A small diaphragm pump lies in a plastic box and shakes as it runs. This part holds its motor down.

- Motor: 28 mm across, in a soft silicone sleeve 24 mm long and 33.8 mm across when fitted. Two ribs support the sleeve from below, 8 mm to each side of its middle.
- Two plastic bosses, 6.2 mm across with 2.3 mm pilot holes, stand 23.5 mm to each side of the motor's axis, in line with the sleeve's middle. Their tips lie 3 mm below the axis.
- Room above the boss tips: 23 mm.
- Load: the pump's 188 g in a 30 g knock, 55 N away from the ribs. It acts 15 mm from the sleeve's middle, toward the crank case, and nothing else holds the pump down.
- The motor must not touch anything hard.
- Quantity: 20,000 a year, used indoors.

A strap over the sleeve with a foot on each boss does the job in one piece. At this volume it is blanked and formed from galvanised steel, 1 mm thick and 14 mm wide.

The arch is 33 mm wide inside and 19.2 mm high. The sleeve's top lies 3 + 16.9 = 19.9 mm above the feet, so it is squeezed by 0.7 mm there and by 0.4 mm at each side. The shoulders have a 14.5 mm radius with a 4 mm flat between them. That leaves a little space at the shoulders, into which the rubber can move.

The 55 N knock acts 15 mm to one side of the strap's middle, so it also tips the motor about the rib 8 mm to the other side. The strap then pulls with up to 55 x 23 / 8 = 158 N. Each foot takes 79 N, 3.75 mm from the middle of the leg to the edge of the screw's head. That bends it at 296 / 2.33 = 127 MPa. The softest galvanised steels can yield at 120 MPa, and the common DX51D has no guaranteed yield strength, so the strap must be ordered in S250GD, which yields at 250 MPa or more. The 3.3 mm holes clear a 2.9 mm tapping screw, and each foot has 10 mm of flat for its head.

CAD program (build123d, mm):

```python
"""Pump clamp. X runs along the motor; Z = 0 is at the boss tips, 3 below the motor's axis."""

from build123d import *

CLEAR_D = 3.3
SLEEVE_D = 33
CLAMP_T, CLAMP_W, CLAMP_FLAT, CLAMP_SPAN, CLAMP_L, CLAMP_BEND, CLAMP_NIP, CLAMP_DROP = 1, 14, 4, 47, 57, 1, 0.3, 3
CLAMP_H = CLAMP_DROP + SLEEVE_D / 2 - CLAMP_NIP  # inside, above its feet
CLAMP_ARCH = (SLEEVE_D - CLAMP_FLAT) / 2

half, t = SLEEVE_D / 2, CLAMP_T
with BuildPart() as clamp:
    with BuildSketch(Plane.YZ) as section:
        Polygon((0, CLAMP_H), (half, CLAMP_H), (half, 0), (CLAMP_L / 2, 0), (CLAMP_L / 2, t), (half + t, t), (half + t, CLAMP_H + t), (0, CLAMP_H + t), align=None)
        for corner, radius in (((half, CLAMP_H), CLAMP_ARCH), ((half + t, CLAMP_H + t), CLAMP_ARCH + t), ((half, 0), CLAMP_BEND + t), ((half + t, t), CLAMP_BEND)):
            fillet(section.vertices().sort_by_distance(corner)[0], radius)
        mirror(about=Plane.YZ)
    extrude(amount=CLAMP_W / 2, both=True)
    with GridLocations(1, CLAMP_SPAN, 1, 2):
        Cylinder(CLEAR_D / 2, 3 * t, mode=Mode.SUBTRACT)

result = clamp.part
```
